The lower run of a roller chain sags toward an aluminium floor whenever it is slack. Something must carry it there quietly, without wearing the floor or the chain. Sideways distances are from the chain's mid-plane, lengthwise ones from the middle of its run.

- Chain: 13.5 mm wide over its pins, 0.41 kg/m, moving at 0.19 m/s. When taut, its lower edge runs about 5 mm above the floor.
- Two M4 studs stand 9 mm out of the floor, 18 mm inboard and 110 mm to each end. Their nuts are 5 mm high.
- Outboard, a wall stands at 21.6 mm.
- Inboard, a post fills 12.3 to 32.3 mm, over 22 mm to each side of the middle.
- The sprockets' teeth begin 153 mm from the middle.
- The space is dry, with some chain grease.
- Two to a robot; 20 a year.

The load is tiny: 0.3 m of chain weighs about 1.2 N. What matters is low friction and a surface softer than steel, so I choose acetal. A flat piece cut from 3 mm sheet needs no tooling.

At 3 mm it lies about 2 mm below the taut chain, which touches it only when slack. It also leaves 6 mm of stud for the 5 mm nut.

The strip is 16 mm wide, a little more than the chain over its pins. It is 300 mm long and ends 3 mm short of the sprockets' teeth.

Two rounded ears reach inboard to the studs, so the nuts stand about 7 mm clear of the chain's pins. Between the ears the edge runs straight, 8 mm from the mid-plane, and passes the post with 4 mm to spare.

CAD program (CadQuery, mm):

```python
"""Wear strip."""

import cadquery as cq

CLEAR = {3: 3.4, 4: 4.5, 5: 5.5, 6: 6.6, 8: 9}  # clearance holes, ISO 273
STRIP_L, STRIP_W, STRIP_T, STRIP_EAR, STRIP_STUDS = 300, 16, 3, 18, 220  # the slack lower run slides on it

ears = (
    cq.Workplane("XY", origin=(-STRIP_EAR / 2, 0, 0))
    .rarray(1, STRIP_STUDS, 1, 2)
    .slot2D(STRIP_EAR + STRIP_W - 2, STRIP_W - 2)
    .extrude(STRIP_T)
)
holes = (
    cq.Workplane("XY", origin=(-STRIP_EAR, 0, 0))
    .rarray(1, STRIP_STUDS, 1, 2)
    .circle(CLEAR[4] / 2)
    .extrude(STRIP_T)
)
strip = (
    cq.Workplane("XY")
    .rect(STRIP_W, STRIP_L)
    .extrude(STRIP_T)
    .edges("|Z")
    .fillet(4)
    .union(ears)
    .cut(holes)
)

result = strip
```
